- Drives a gearbox from a motor below it, slowing the motor's speed by 1.25.
- Belts: three of section B, 17 x 11 mm, 19 mm apart. The motor's pulley has a 160 mm pitch diameter.
- Datum: the shoulder of the gearbox shaft, 40 mm across. From it the seat runs outward, 32 mm in diameter and 80 mm long, with a 10 x 8 x 70 key.
- The middle belt runs 40 mm from the shoulder.
- An M12 end bolt with a 55 mm washer presses the hub home.
- A sheet wall stands 15 mm behind the shoulder.
- Peak torque 74 x 1.25 = 93 N m; top speed 1,508 r/min.
- Runs in a closed case with some metal dust. The machine measures vibration, so the pulley must run smoothly.
- 60 a year, with a foundry nearby.

A reduction of 1.25 from 160 mm asks for a pitch diameter of 200 mm. With the belts standing 4.2 mm proud of it, the rim is 208.4 mm across and 63 mm wide, with three 38 degree grooves.

I have it sand cast in iron, which wears well under belts and needs only a simple pattern. The rim moves at π x 0.208 x 1,508 / 60 = 16 m/s, which is modest for iron. A recess on each side leaves a 20 mm web and saves about 4.5 kg. At least 8 mm of iron stays under the grooves. The recess walls slope so that the pattern draws, and 6 mm radii blend them into the web.

The hub is 81 mm long on an 80 mm seat. The washer therefore presses on the hub and not on the shaft's end. The key bears 93 / 0.016 = 5.8 kN on 3 x 60 mm, or 32 N/mm².

Grooves and bore are turned, the keyway is broached, and the pulley is balanced because of the measurement.

The part in CadQuery (millimetres):

```python
"""Input pulley."""

import math
import cadquery as cq

SIDES = (-1, 1)
CAST_R = 6
PAD = 4
QUENCH_R = 0.5
KEYS = {32: (10, 8, 5, 3.3), 38: (10, 8, 5, 3.3), 40: (12, 8, 5, 3.3), 50: (14, 9, 5.5, 3.8), 70: (20, 12, 7.5, 4.9)}  # DIN 6885: width, height, depth in shaft, in hub
MOTOR_SHAFT_L = 80
INPUT_PULLEY = 200
BELT_PITCH = 19
BELT_W = 17
BELT_TOP = 4.2
BELT_ANGLE = 38
PULLEY_HUB = 76
PULLEY_L = MOTOR_SHAFT_L + 1
PULLEY_WEB = 20
PULLEY_GROOVE = 15
PULLEY_W = 2 * BELT_PITCH + 25
INPUT_END = 32
EDGE = 1.0


def around(middle, size):
    return (middle - size / 2, middle + size / 2)


def ring(points):
    """A section of (radius, height) points, turned about Z."""
    return cq.Workplane("XZ").polyline(points).close().revolve(360, (0, 0, 0), (0, 1, 0))


def keyway(d, length):
    width, _, _, depth = KEYS[d]
    bottom, top = -width / 2, d / 2 + depth
    return (
        cq.Workplane("XY")
        .center(0, (bottom + top) / 2)
        .rect(width, top - bottom)
        .extrude(length)
        .edges("|Z")
        .fillet(QUENCH_R)
    )


def pulley_recess(pitch_d, s):
    """One of the two cast recesses between hub and rim."""
    hub, rim, middle = PULLEY_HUB / 2 + 3, pitch_d / 2 + BELT_TOP - PULLEY_GROOVE - 7, MOTOR_SHAFT_L / 2
    floor, mouth = middle + s * PULLEY_WEB / 2, middle + s * (PULLEY_L / 2 + PAD)
    recess = ring([(hub, mouth), (hub + 2, floor), (rim - 2, floor), (rim, mouth)])
    return recess.faces("<Z" if s > 0 else ">Z").edges().fillet(CAST_R)


pitch_d = INPUT_PULLEY
seat = INPUT_END

rim, middle = pitch_d / 2 + BELT_TOP, MOTOR_SHAFT_L / 2
faces, floor = around(middle, PULLEY_W), BELT_W / 2 - PULLEY_GROOVE * math.tan(math.radians(BELT_ANGLE / 2))
hub_r, bore_r = PULLEY_HUB / 2, seat / 2

# hub and rim, with the chamfered bore
wheel = ring([
    (bore_r + EDGE, 0),
    (hub_r - EDGE, 0),
    (hub_r, EDGE),
    (hub_r, faces[0]),
    (rim - EDGE, faces[0]),
    (rim, faces[0] + EDGE),
    (rim, faces[1] - EDGE),
    (rim - EDGE, faces[1]),
    (hub_r, faces[1]),
    (hub_r, PULLEY_L - EDGE),
    (hub_r - EDGE, PULLEY_L),
    (bore_r + EDGE, PULLEY_L),
    (bore_r, PULLEY_L - EDGE),
    (bore_r, EDGE),
])

for s in SIDES:
    wheel = wheel.cut(pulley_recess(pitch_d, s))

# section B grooves, ISO 4183
for z in (middle - BELT_PITCH, middle, middle + BELT_PITCH):
    wheel = wheel.cut(ring([
        (rim, z - BELT_W / 2),
        (rim, z + BELT_W / 2),
        (rim - PULLEY_GROOVE, z + floor),
        (rim - PULLEY_GROOVE, z - floor),
    ]))

result = wheel.cut(keyway(seat, PULLEY_L))
```
